This is the floor of a pallet truck's nose, 300 a year, used indoors. Datum: the vertical steering axis; x right, y rearward, in mm.

- Two 19 mm side plates stand on it at x = ±225, from y = -98 to 52.
- It meets the rear wall at y = 160.6 and side skins 786.7 apart. The bumper's front is at y = -251.
- Castors: centres (±285, -3), four M8 each at ±40, ±30; 600 N upward each.
- A scanner's Ø58 head hangs through at (0, -185), with M5 screws at x = ±49.
- Hood: M6 at (±122, -201).
- The drive unit turns within radius 143. For service its hub motor, with the wheel, slides 66 toward +x off its bracket and drops out. It is then Ø230 as far as x = 104, Ø210 to 116, Ø198 to 122 and Ø166 to 134, and narrows to Ø128 from 154 to 192, with screw heads to 200.
- Lift linkage: keep everything from x = -255 to 255 free behind y = 52.
- A lead's bush needs a Ø14 hole at (-352, 144).

The plate ties side plates, skins and castors together, and everything on it is a hole or an outline. So it is one flat laser-cut piece of S235, welded into the frame. I take 12.7 mm, which offers the castors' M8 screws up to 1.6 diameters of thread in the plate itself, with no nuts to hold from above.

The main opening starts as an arc of radius 146 round the steering axis, 3 mm outside the turning drive unit. It widens to x = ±205, which lets the motor slide sideways and drop. Its front edges slant inward, following the narrowing end of the motor, so the plate keeps its width near the castors. Behind the side plates it opens to ±255 and runs out through the rear edge for the linkage.

The scanner's hole is Ø59. Only 9.5 mm of plate remains between it and the main opening. The front edge is at y = -236, behind the bumper's face, with corners rounded in radii of 235 and 450.

The part in OpenSCAD (millimetres):

```openscad
// Base plate. The origin lies 42 mm behind the steering axis, on the plate's underside; x runs right, y rearward, z up.

$fn = 96;

T3 = 2.66;
T6 = 6.35;
T13 = 12.7;
SMALL_WAY = 14;
SIDES = [1, -1];  // right, left
BACK_Y = 125;
ARCH_HALF = 396;
WALL_Y = BACK_Y - T6;
INSIDE_HALF = ARCH_HALF - T3;
// corners from leg to crown: [radius, angle], straight, [radius, angle]
APRON_Y = -266;
APRON_CORNER = [[225, 53], 8, [450, 37]];
LEDGE_Y = -278;
LEDGE_CORNER = [[235, 53], 8, [450, 37]];
TRACK = 225;  // half the distance between the side plates' middles
BASE_OPEN_Y = 10;
ROCKER_WAY = TRACK + 30;  // half width of the rear wall's opening, which is open to the floor
POD_FOOT = [122, -243];
SCANNER = [80, 78, 80];  // its case, which stands head down in the hood
SCANNER_Y = -227;
SCANNER_EAR = [18, 24, 6];
SCANNER_HEAD_D = 58;
STEER = [0, -42];
SWING_R = 146;
WHEEL_WAY = [[116, -112, 10], [195, -60, 10], [195, 60, 10]];  // the base plate is open so far to either side: the hub motor slides off its bracket and drops out
CASTOR = [285, -45];
CASTOR_SCREWS = [40, 30];

function arc(radius, from, to, centre) =
    let (steps = ceil(abs(to - from)))
    [for (k = [0:steps])
        let (angle = from + (to - from) * k / steps)
        centre + radius * [cos(angle), sin(angle)]];

// How far a corner reaches inward from the leg, and along it
function corner_width(c) = c[0][0] + (c[2][0] - c[0][0]) * cos(c[0][1]) + c[1] * sin(c[0][1]);
function corner_depth(c) = c[2][0] - (c[2][0] - c[0][0]) * sin(c[0][1]) + c[1] * cos(c[0][1]);

// On the inside of the apron, the skin below this plate that carries the bumper
APRON_LEG = BACK_Y - APRON_Y - corner_depth(APRON_CORNER);
BUMPER_WAY = [-INSIDE_HALF + T6 + 35, BACK_Y - 0.2 * APRON_LEG];

// A symmetric U from foot to crown, 2 x half wide, closed across the foot
module bow(half, foot, crown, corner) {
    side_r = corner[0][0];
    crown_r = corner[2][0];
    bend = corner[0][1];
    right = concat(
        arc(crown_r, -90, -bend, [half - corner_width(corner), crown + crown_r]),
        arc(side_r, -bend, 0, [half - side_r, crown + corner_depth(corner)]),
        [[half, foot]]
    );
    left = [for (k = [len(right) - 1:-1:0]) [-right[k][0], right[k][1]]];
    polygon(concat(right, left));
}

module wheel_opening() {
    translate(STEER) hull() {
        circle(SWING_R, $fn = 360);
        for (side = SIDES, c = WHEEL_WAY)
            translate([side * c[0], c[1]]) circle(c[2]);
    }
}

module window(x, y, width, height, radius) {
    translate([x, y])
        offset(r = radius)
            square([width - 2 * radius, height - 2 * radius], center = true);
}

module hole(at, d) {
    translate(at) circle(d = d);
}

linear_extrude(T13) difference() {
    bow(INSIDE_HALF, WALL_Y, LEDGE_Y, LEDGE_CORNER);
    wheel_opening();
    window(0, BASE_OPEN_Y + 100, 2 * ROCKER_WAY, 200, 8);
    hole(BUMPER_WAY, SMALL_WAY);
    hole([0, SCANNER_Y], SCANNER_HEAD_D + 1);

    // Threads for the scanner, the pod and the castors
    for (side = SIDES) {
        hole([side * (SCANNER[0] + SCANNER_EAR[0]) / 2, SCANNER_Y], 5);
        hole([side * POD_FOOT[0], POD_FOOT[1]], 6);
        for (i = SIDES, k = SIDES)
            hole([side * CASTOR[0] + i * CASTOR_SCREWS[0], CASTOR[1] + k * CASTOR_SCREWS[1]], 8);
    }
}
```
